- One sheet of a stator tooth. Twelve separately wound teeth close into a ring, 78 mm outside with a 38.6 mm bore and 25.5 mm long, for an eight-pole motor at up to 6,000 rpm.
- The ring must hold together on its own until it is shrunk into its housing. The teeth can slide together along the axis.
- Rotor: 37.6 mm over its wrap.
- Coil: 120 turns of 0.56 mm wire on each tooth, over 0.25 mm slot paper.
- End insulators: one peg, 1.5 mm across, enters each end of the tooth 35.4 mm from the axis.
- Housing: a 3 mm dowel reaches in to 38 mm from the axis and sets the ring's angle. Any tooth may meet it.
- Peak torque on the whole ring is 3.8 N m; the winding runs at about 120 °C.
- 1,836,000 sheets a year.

Four pole pairs at 100 turns a second reverse the iron at 400 Hz, so it must be thin sheet. At 1.8 million a year it is stamped, from 0.5 mm M400-50A; 51 sheets make the stack.

The tooth is 5.6 mm wide and leaves the rest of the 30° sector to copper. Its tip widens to 7.8 mm and narrows to 7.4 mm at the bore, which leaves slot openings of about 2.7 mm and keeps the coil from sliding inward.

The yoke has a round rib of 0.8 mm radius on one edge and a matching keyhole in the other. The rib's centre stands 0.5 mm past the seam, so the keyhole's mouth is 1.3 mm wide against a 1.6 mm rib. The teeth slide together axially and cannot pull apart.

A notch 3.1 mm wide in the back, with its floor at 37.8 mm, clears the dowel by 0.2 mm. A 1.56 mm hole takes the insulator's peg.

The model, in CadQuery:

```python
"""Stator lamination."""

import math
import cadquery as cq

STATOR_D = 78
DOWEL = (3, 6)
LAMINATION_T = 0.5
SLOTS, STATOR_BORE, YOKE_X, TOOTH_W = 12, 38.6, 34.2, 5.6
TIP_W, TIP_X, TIP_ROOT = 7.4, 19.8, 21.1
JOINT_RADIUS, JOINT_RIB, JOINT_HOOK = 37.2, 0.8, 0.5        # the rib's centre stands past the seam, so that neighbours hook together
NOTCH_X = 37.8
PEG_X = 35.4
PEG_D = 1.5


def polar(radius, angle):
    return radius * math.cos(math.radians(angle)), radius * math.sin(math.radians(angle))


HALF_PITCH = 180 / SLOTS
SPREAD = math.tan(math.radians(HALF_PITCH))


def disc(centre, radius):
    return cq.Workplane("XY").moveTo(*centre).circle(radius).extrude(LAMINATION_T)


def segment():
    bore, outer = STATOR_BORE / 2, STATOR_D / 2
    hook = math.degrees(JOINT_HOOK / JOINT_RADIUS)
    tip = (math.sqrt(bore ** 2 - (TIP_W / 2) ** 2), TIP_W / 2)
    flank = [tip, (TIP_X, TIP_W / 2 + 0.2), (TIP_ROOT, TOOTH_W / 2), (YOKE_X, TOOTH_W / 2), (YOKE_X, YOKE_X * SPREAD), polar(outer, HALF_PITCH)]
    lower = [(x, -y) for x, y in reversed(flank)]
    notch = (
        cq.Workplane("XY")
        .box(4, DOWEL[0] + 0.1, LAMINATION_T, centered=(True, True, False))
        .edges("|Z")
        .fillet(0.3)
        .translate((NOTCH_X + 2, 0, 0))
    )
    return (
        cq.Workplane("XY")
        .polyline(flank)
        .threePointArc((outer, 0), lower[0])
        .polyline(lower[1:], includeCurrent=True)
        .threePointArc((bore, 0), tip)
        .close()
        .extrude(LAMINATION_T)
        .union(disc(polar(JOINT_RADIUS, hook + HALF_PITCH), JOINT_RIB))
        .cut(disc(polar(JOINT_RADIUS, hook - HALF_PITCH), JOINT_RIB + 0.02))
        .cut(notch)
        .cut(disc((PEG_X, 0), (PEG_D + 0.06) / 2))
    )


result = segment()
```
